Movers lift a bookcase's upper case by its overhanging cornice. At each end this part ties the cornice to the roof.

- Datum: the case's end face and the wall. The roof is a flat wooden board 18 mm thick.
- The cornice's back starts on the roof 10 mm inside the end face and leans outward 30° from upright. It is 90 mm high and runs 450 mm forward from the wall.
- The roof has three countersunk slots for 4 mm screws from below, 38 mm inside the end face and 75, 225 and 375 mm from the wall. It moves up to 4 mm from front to back with the seasons.
- Lift: 370 N upward, 80 mm outside the end face.
- A screw head pulls through a round hole in the roof at an estimated 640 N, and through a slot sooner.
- The part stays hidden behind the cornice.
- Yearly need: 120.

The lift levers this part up about its inner edge, so its width matters most. I make it a pine batten 380 long and 22 high, with its heel 90 mm inside the end face, 52 mm behind the screws. Each screw then takes 370 × (80 + 90) / 52 / 3 = 403 N. With the heel at only 60 mm it would be 370 × 140 / 22 / 3 = 785 N, nearly twice as much.

Even 403 N is too much for countersunk heads in the roof's slots. An 8 mm head bears on 34.4 mm² around a 4.5 mm round hole, but on only 14.3 mm² beside a slot 4.8 mm wide, so a slot holds about 640 × 14.3 / 34.4 = 266 N. So I give the screws pan heads on 20 mm washers under the roof: these bear on about 200 mm² around the countersink, which is 8 mm wide and 16 mm long. That is nearly six times the area around a round hole, which already holds 640 N, and the screws still enter about 16 mm.

The outer edge is bevelled 30° to lie against the cornice, a glue face about 25 mm high along the whole length. The underside is not glued, so the roof can move beneath it on its slots. Three pilots 18 mm deep take 4 × 35 screws, which enter about 16 mm with the washers under their heads. It is sawn, bevelled and drilled, and left unfinished because nobody sees it.

The part in FreeCAD (millimetres):

```python
"""Crown batten. Glued behind an end crown and screwed to the roof, so that the case can be lifted by its cornice.

x = 0 is the batten's end, 35 mm from the wall at the case's left end and 35 mm from the front at its right; y runs inward from the case's end face, and z up from the roof.
"""

from math import radians, tan

import FreeCAD as App
import Part
from FreeCAD import Vector

PILOT = {3: 2, 4: 2.6}
BATTEN_PILOT = 18  # for 4 x 35 pan-head screws on 20 mm washers under the roof
CROWN_FOOT, CROWN_SPRING = 10, 30  # its foot on the case and the slope of its back
BATTEN_LONG, BATTEN_HEEL, BATTEN_HIGH, BATTEN_SCREW_IN, BATTEN_SCREWS = 380, 90, 22, 38, (-150, 0, 150)
BATTEN = [(-BATTEN_HEEL, 0), (-CROWN_FOOT, 0), (BATTEN_HIGH * tan(radians(CROWN_SPRING)) - CROWN_FOOT, BATTEN_HIGH),
          (-BATTEN_HEEL, BATTEN_HIGH)]


def make_moulding(points, length):
    """A length along x, which projects toward -y."""
    corners = [Vector(0, -out, up) for out, up in points]
    return Part.Face(Part.makePolygon(corners + corners[:1])).extrude(Vector(length, 0, 0))


batten = make_moulding(BATTEN, BATTEN_LONG).cut([
    Part.makeCylinder(PILOT[4] / 2, BATTEN_PILOT, Vector(BATTEN_LONG / 2 + x, BATTEN_SCREW_IN, 0))
    for x in BATTEN_SCREWS
])

result = batten
Part.show(result)
```
